Two of these arms carry the rear motors of a small quadcopter, one on each side; 1,000 are needed a year. From the middle of the frame, x outward and y to the tail, the motor's axis is at (88.7, 69.3) mm. The motor gives 14 N upward and takes four M3 screws in a 16 or 19 mm pattern, with a 7 mm hole for its shaft end.

The root is clamped between two plates 5 mm apart, whose edge crosses the arm 72 mm from the motor. M3 screws pass through it at (24, 22.5) and (15.25, 28.25). It meets its twin at x = 0 and the front arm at y = 13. A key centred on (0, 13) has a body 15 mm square and a leg 5 mm wide that reaches 15 mm toward this root at 45 degrees; it must stop the arm from swinging in a crash. Motor wires lie on the arm, so it must insulate.

Phenolic laminate insulates the wires, and 5 mm sheet fills the gap between the plates, so the arm is routed and needs no work on its thickness. At the plates' edge the moment is 14 × 72 = 1.0 N·m. The shank is about 15 mm wide there, so the stress is 1,000 / (15 × 5² / 6) = 16 MPa, against a strength near 125 MPa. Toward the motor the moment falls, and the shank narrows to about 12 mm.

The pad is about 26 mm wide. Short slots take both motor patterns and leave about 2.4 mm of sheet to the edge. The root is forked round the key's leg with 0.1 mm of play, and 4.9 mm of sheet remains between the fork's end and the inner screw hole.

Both faces have the same 0.5 mm chamfer, so the arm turns over to serve the other side. Carbon sheet would bend and break far less easily, but it conducts.

CAD program (CadQuery, mm):

```python
"""Rear arm. The origin is on the motor's axis, at one face; x runs outward along the arm, 35 degrees from the frame's x toward the tail."""

import math
import cadquery as cq

WHEELBASE, DIAGONAL_ANGLE = 225, 38
MOTOR_X = WHEELBASE / 2 * math.cos(math.radians(DIAGONAL_ANGLE))
MOTOR_Y = WHEELBASE / 2 * math.sin(math.radians(DIAGONAL_ANGLE))
REAR_SWEEP = 35
REAR_PAD = cq.Location((MOTOR_X, MOTOR_Y, 0), (0, 0, 1), REAR_SWEEP)
ARM_T = 5
M3_CLEAR = 3.2
FRONT_POST = (16, -12.5)
MIDDLE_POST = (16, 38.5)
REAR_ARM_SCREW = (24, 22.5)
STACK_PITCH = 30.5
STACK_Y = (FRONT_POST[1] + MIDDLE_POST[1]) / 2
REAR_STACK_SCREW = (STACK_PITCH / 2, STACK_Y + STACK_PITCH / 2)
REAR_NECK = (-17.5, 5.8, 12)
PAD = [(-9.5, 13, 3), (-4.5, 13.2, 3), (-0.5, 10.2, 3), (5.5, 12.6, 4), (22.5, 0, 3)]  # the front arm's pad is the same, so that the same TPU guards stretch over both
MOTOR_PATTERNS = (16, 19)  # short slots take the 16 and 19 mm motor patterns, measured between opposite holes
SHAFT_HOLE_D, TIP_HOLE_D, TIP_HOLE_X = 7, 5.5, 12
ARM_CHAMFER, EDGE = 0.5, 0.3
ROOT_PLAY = 0.1
BUTT = ROOT_PLAY / 2
REAR_ROOT = [(22, 32.9, 20), (BUTT, 32.9, 1), (BUTT, STACK_Y + BUTT, 0), (21, STACK_Y + BUTT, 1), (29, 17.5, 6), (35, 24, 25)]
KEY_BODY = 15
KEY_LEG_W = 5
KEY_LEG_REACH = 15
KEY_FILLET = 2


def outline(corners):
    """A plate through the corners, each rounded by its radius."""
    plate = cq.Workplane("XY").polyline([(x, y) for x, y, _ in corners]).close().extrude(ARM_T)
    for x, y, radius in corners:
        if radius:
            plate = plate.edges("|Z").edges(cq.selectors.NearestToPointSelector((x, y, ARM_T / 2))).fillet(radius)
    return plate


def both_sides(half):
    """The corners of an outline that is symmetric about the arm's axis."""
    return half + [(x, -y, radius) for x, y, radius in reversed(half) if y]


def motor_slots(width):
    near, far = MOTOR_PATTERNS
    return (
        cq.Workplane("XY")
        .polarArray((near + far) / 4, 45, 360, 4)
        .slot2D((far - near) / 2 + width, width)
        .extrude(ARM_T)
    )


def key(play):
    """The key, larger by the play all round."""
    body = KEY_BODY + 2 * play
    solid = cq.Workplane("XY").rect(body, body).extrude(ARM_T)
    for angle in (45, -45):
        leg = cq.Workplane("XY").slot2D(2 * (KEY_LEG_REACH + play), KEY_LEG_W + 2 * play, angle).extrude(ARM_T)
        solid = solid.union(leg)
    return (
        solid.edges("|Z")
        .filter(lambda e: math.hypot(e.Center().x, e.Center().y) < body / math.sqrt(2))
        .fillet(KEY_FILLET - play)
    )


def from_motor(pad, x, y):
    """A point of the frame, about the arm's motor."""
    return (pad.inverse * cq.Location((x, y, 0))).toTuple()[0][:2]


def arm_blank(pad, neck, root):
    """Pad, shank and root; the root is forked round one leg of the key."""
    root_corners = [(*from_motor(pad, x, y), radius) for x, y, radius in root]
    blank = outline(both_sides([neck, *PAD])[::-1] + root_corners)
    return blank.cut(cq.Workplane(obj=key(ROOT_PLAY).val().moved(pad.inverse * cq.Location((0, STACK_Y, 0)))))


pad = REAR_PAD
neck = REAR_NECK
root = REAR_ROOT

holes = (
    cq.Workplane("XY")
    .circle(SHAFT_HOLE_D / 2)
    .moveTo(TIP_HOLE_X, 0)
    .circle(TIP_HOLE_D / 2)
    .pushPoints([from_motor(pad, *screw) for screw in (REAR_ARM_SCREW, REAR_STACK_SCREW)])
    .circle(M3_CLEAR / 2)
    .extrude(ARM_T)
)

part = (
    arm_blank(pad, neck, root)
    .faces("|Z")
    .edges()
    .chamfer(ARM_CHAMFER)
    .cut(motor_slots(M3_CLEAR))
    .cut(holes)
)
hole_edges = [edge for face in part.faces("|Z").vals() for wire in face.innerWires() for edge in wire.Edges()]

result = part.newObject(hole_edges).chamfer(EDGE)
```
